- A belt tensioner's arm swings 35° on this piece, and the engine's M10 bolt passes through it with 30 kN of clamp.
- Heights are from the engine bracket's face, along the axis.
- Housing: aluminium, 17.5 mm reamed bore from height 1.3 to 11.5, chamfered out to 20.1 mm at the bracket and to 18.5 mm at the boss's end. Its 30 mm boss ends at height 12 and must take the clamp. Nothing may touch the bracket before the housing does.
- Two dry polymer bushes in the arm, 25 mm bore. Their 35 mm flanges have outer faces at heights 15.6 and 65.5. The arm needs 0.6 mm of end play.
- Retaining disc: 3 mm thick, 18.3 mm hole, lying on the outer flange from height 65.5 to 68.5. It must stay on against 216 N.
- Dust and spray, no greasing.
- 30,000 a year.

The bushes want a hard, smooth journal, while the disc is easiest to hold by spreading the tube's end, which must be soft. Cold-formed C10C steel gives both: the journal is case-hardened and ground to 24.97 mm, and the end is left soft.

A 30 mm collar, 3 mm thick, sits on the boss and passes the clamp on over 438 mm², at 68 MPa. Its other face, at height 15, leaves the 0.6 mm of play. The knurled end is 0.09 mm over the bore for a press fit, and stops 0.5 mm short of the bracket.

At the front an 18 mm spigot takes the disc against a shoulder, and its end is staked out to 21 mm. The spigot is the smallest section under the clamp: 30 kN on 168 mm² is 179 MPa. The bore is 10.5 mm, with a 13 mm counterbore at the engine's end.

The model, in FreeCAD:

```python
"""Pivot tube, drawn as staked over the disc. z runs along the axis toward the engine; the bracket's face is z = 50, so height = 50 - z."""

import FreeCAD as App
import Part
from FreeCAD import Vector

FACE = 50
BOSS_R = 15
BOSS_END = FACE - 12
BACK = -18
WELL_FLOOR = BACK + 4
BORE, COUNTERBORE = 10.5, 13  # clears an M10 bolt (ISO 273 fine)
SEAT_D, TUBE_END = 17.5, FACE - 0.5  # the tube stays under the mounting face
COUNTERBORE_DEPTH, KNURL_PRESS = 6, 0.09
BUSH_BORE = 25
FLANGE = 1.5
JOURNAL_D = BUSH_BORE - 0.03
COLLAR_R, COLLAR = BOSS_R, 3  # spreads the mounting bolt's force over the housing's boss
PLATE = 3
SPIGOT_D = 18
STAKE_D = 21
STAKE = 1.5
JOURNAL_END, PLATE_SEAT = BOSS_END - COLLAR, WELL_FLOOR - FLANGE


def tube_corners():
    """The pivot tube's outside, from the staked end to the engine's end; the seat is knurled."""
    seat, journal, spigot, plate = (SEAT_D + KNURL_PRESS) / 2, JOURNAL_D / 2, SPIGOT_D / 2, PLATE_SEAT - PLATE
    return [(STAKE_D / 2, plate - STAKE), (STAKE_D / 2, plate), (spigot, plate),
            (spigot, PLATE_SEAT), (journal - 0.4, PLATE_SEAT), (journal, PLATE_SEAT + 0.4), (journal, JOURNAL_END - 0.4),
            (journal + 0.4, JOURNAL_END), (COLLAR_R - 0.3, JOURNAL_END), (COLLAR_R, JOURNAL_END + 0.3), (COLLAR_R, BOSS_END), (seat, BOSS_END),
            (seat, TUBE_END - 0.8), (seat - 0.3, TUBE_END)]


def tube_mouth():
    """The counterbore at the engine's end."""
    r, step = COUNTERBORE / 2, FACE - COUNTERBORE_DEPTH
    return [(r + 0.5, TUBE_END), (r, TUBE_END - 0.5), (r, step), (BORE / 2, step - 0.7)]


outside = tube_corners()
corners = [Vector(r, 0, z) for r, z in [(BORE / 2, outside[0][1]), *outside, *tube_mouth()]]
profile = Part.Face(Part.makePolygon(corners + corners[:1]))
tube = profile.revolve(Vector(0, 0, 0), Vector(0, 0, 1), 360)

rim = Vector(outside[0][0], 0, outside[0][1])
rim_edges = [e for e in tube.Edges if len(e.Vertexes) == 1 and e.Vertexes[0].Point.isEqual(rim, 1e-5)]
tube = tube.makeFillet(0.5, rim_edges)

result = tube
Part.show(result)
```
